Behind the window of an ice cream machine's door we want a coloured wave that hides the mechanism along the bottom edge. The opening in the door's sheet is 490 mm square; take its middle as the datum. The piece lies flat on the back of that sheet, and a second decorative panel lies flat on the piece's own back. Screw heads 7.6 mm across and 2.2 mm high stand out of the sheet at 170 mm left and right, 274 mm down, and also at 274 mm left and right, 170 mm down. A door stiffener starts 364 mm down. That panel is glued to the piece alone, so the piece carries its own weight and the panel's, about 0.4 kg more, in a cool and sometimes damp cabinet. We need 200 a year.

This is a flat, coloured shape with hardly any load: with the second panel it weighs about 0.6 kg, which puts 6 N on a glued strip of 520 x 70 mm. So I cut it by laser from 3 mm acrylic. The colour goes right through, and the cut edge needs no paint.

The thickness comes from the screw heads. They stand 2.2 mm high, so in 3 mm sheet they stay 0.8 mm below its back and the second panel can lie flat. Two 12 mm holes go round the lower heads with 2.2 mm to spare.

The sheet is 520 mm wide. That laps the door by 15 mm on each side for glue and stays 10 mm clear of the outer heads. It reaches 315 mm down, which gives a 70 mm glued strip below the opening. The upper edge is a run of large arcs, 80 to 100 mm in radius. Its two troughs end about 230 mm down, so some colour shows along the whole width.

CAD program (FreeCAD, mm):

```python
"""Wave."""

import math

import FreeCAD as App
import Part
from FreeCAD import Vector

ACRYLIC_T = 3
VALANCE_W, VALANCE_LOW = 520, -315  # about the window's middle
WAVE = [(-260, -160), (-215, -180), (-120, -250), (-10, -170), (110, -250), (215, -180), (260, -175)]


def rounded(points, radii):
    """Lines through the points, with an arc of the given radius at each corner."""
    points = [Vector(x, y, 0) for x, y in points]
    runs = []
    for k, r in enumerate(radii):
        a = (points[k - 1] - points[k]).normalize()
        b = (points[(k + 1) % len(points)] - points[k]).normalize()
        half = a.getAngle(b) / 2
        reach = r / math.tan(half)
        middle = points[k] + (a + b).normalize() * (r / math.sin(half) - r)
        runs.append((points[k] + a * reach, middle, points[k] + b * reach))
    edges, last = [], runs[-1][2]
    for start, middle, end in runs:
        if (start - last).Length > 1e-6:
            edges.append(Part.LineSegment(last, start).toShape())
        if (end - start).Length > 1e-6:
            edges.append(Part.Arc(start, middle, end).toShape())
        last = end
    return edges


def outline(points, radii):
    """A polygon with round corners."""
    return Part.Face(Part.Wire(rounded(points, radii)))


def make_wave():
    points = [*WAVE, (VALANCE_W / 2, VALANCE_LOW), (-VALANCE_W / 2, VALANCE_LOW)]
    wave = outline(points, [0, 80, 85, 100, 95, 80, 0, 0, 0]).extrude(Vector(0, 0, -ACRYLIC_T))
    for x in (-170, 170):
        wave = wave.cut(Part.makeCylinder(12 / 2, ACRYLIC_T + 2, Vector(x, -274, -ACRYLIC_T - 1)))
    return wave


result = make_wave()
Part.show(result)
```
